This wall closes the rear end of a robot's chassis, and the battery comes out through it. Measure x from the middle and z from the floor's top.

The wall stands on the floor, across the ends of two side frames whose outer faces are at x ±170. The battery, 180 wide and 150 high, slides on a tray whose 2 mm bottom lies at z 40 to 42; tray and hoop reach x ±95. The tray's rear edge is joined to this wall. A strap across the opening, 42 wide and centred on z 66, is held by M5 screws at x ±115. It must hold the 9 kg battery at 3 g, or 265 N.

Electronic units to both sides of the battery are reached through the same opening. Floor holes at x 0 and ±48 lie right under the wall, with a lead rising 16 from the middle one. Other leads cross above z 224. We need 100 a year.

The wall must leave as large an opening as it can and still tie floor and side frames together. It is flat, so it is only laser-cut, from 3 mm 5052, which welds well to the rest of the chassis.

The opening has two widths. Up to z 87 it is 195 wide, enough for tray and hoop; above that it widens to 300 for hands and tools. The two corners left beside the battery carry the strap: each has a 6.4 hole for an M5 clinch nut, which takes 133 N.

The sill lies at z 41, 1 below the tray's running face, so the battery can't catch on it, and the tray's edge still has metal to be welded to. Under the sill a notch 169 wide and 20 high bridges the floor holes and the lead. The top ends at z 224, below the crossing leads.

The part in build123d (millimetres):

```python
"""Rear bulkhead. The battery slides out over its sill, between the two corners that take the strap; the sill bridges the floor holes and the lead.
The origin lies on the ground under the drive axle, with +y forward; the floor's top is at z 178."""

import math
from build123d import *

CLINCH = {3: (4.2, 6.3, 1.5), 4: (5.4, 7.9, 2), 5: (6.4, 8.7, 2)}  # clinch nuts: shank, body, height


def grid(us, vs):
    return [(u, v) for u in us for v in vs]


def both(u):
    return (-u, u)


def span(middle, size):
    return (middle - size / 2, middle + size / 2)


SKIRT_Z = 178
BULKHEAD_T = 3
REAR_WALL_Y = -459
FRAME_X = 170
SILL_Z, HATCH_X, HATCH_TOP, REAR_WALL_TOP = 219, 150, 384, 402
BATTERY = (180, 330, 150)
TRAY_T = 2
TRAY_X = BATTERY[0] / 2 + 0.5 + TRAY_T
STRAP_X = 93
STRAP_Z = 244
STRAP_W = 42
STRAP_SCREWS = grid(both(STRAP_X + 22), (STRAP_Z,))
XZ = Plane.XZ
ADD = Mode.ADD
CUT = Mode.SUBTRACT


def outline(points):
    """A closed sketch through (u, v) or (u, v, corner radius)."""
    face = Face(Wire.make_polygon([(p[0], p[1], 0) for p in points]))
    for u, v, radius in (p for p in points if len(p) > 2 and p[2]):
        face = face.fillet_2d(radius, [min(face.vertices(), key=lambda w: math.hypot(w.X - u, w.Y - v))])
    return face


def mirrored(points):
    return points + [(-p[0], *p[1:]) for p in reversed(points) if p[0]]


def window(us, vs, radius=0, grow=0):
    (u0, u1), (v0, v1), r = (min(us) - grow, max(us) + grow), (min(vs) - grow, max(vs) + grow), radius and radius + grow
    return outline([(u0, v0, r), (u1, v0, r), (u1, v1, r), (u0, v1, r)])


def disc(d, at=(0, 0)):
    return Face(Wire.make_circle(d / 2, Plane(origin=(*at, 0))))


def prism(sketches, plane, levels, mode=ADD):
    """Extrudes sketches between two levels: of z, x or y for XY, YZ and XZ, else along the plane's normal."""
    low, high = sorted(-v if plane is XZ else v for v in levels)
    faces = [plane.offset(low).location * s for s in (sketches if isinstance(sketches, list) else [sketches])]
    extrude(faces, high - low, dir=plane.z_dir, mode=mode)


def rods(d, spots, plane, levels, mode=ADD):
    prism([disc(d, spot) for spot in spots], plane, levels, mode)


def holes(d, spots, plane, levels):
    rods(d, spots, plane, levels, CUT)


def bulkhead(top, openings, sheet):
    with BuildPart() as part:
        prism(outline(mirrored([(FRAME_X, SKIRT_Z), (FRAME_X, top, 4)])), XZ, sheet)
        prism(openings, XZ, sheet, CUT)
    return part.part


gate, corner = TRAY_X + 5, STRAP_Z + STRAP_W / 2
opening = outline(mirrored([(gate, SILL_Z, 4), (gate, corner, 4), (HATCH_X, corner, 14), (HATCH_X, HATCH_TOP, 14)]))
with BuildPart() as part:
    sheet = (REAR_WALL_Y, REAR_WALL_Y + BULKHEAD_T)
    add(bulkhead(REAR_WALL_TOP, [opening, window(both(TRAY_X - 8), span(SKIRT_Z, 40), 8)], sheet))
    holes(CLINCH[5][0], STRAP_SCREWS, XZ, sheet)

result = part.part
```
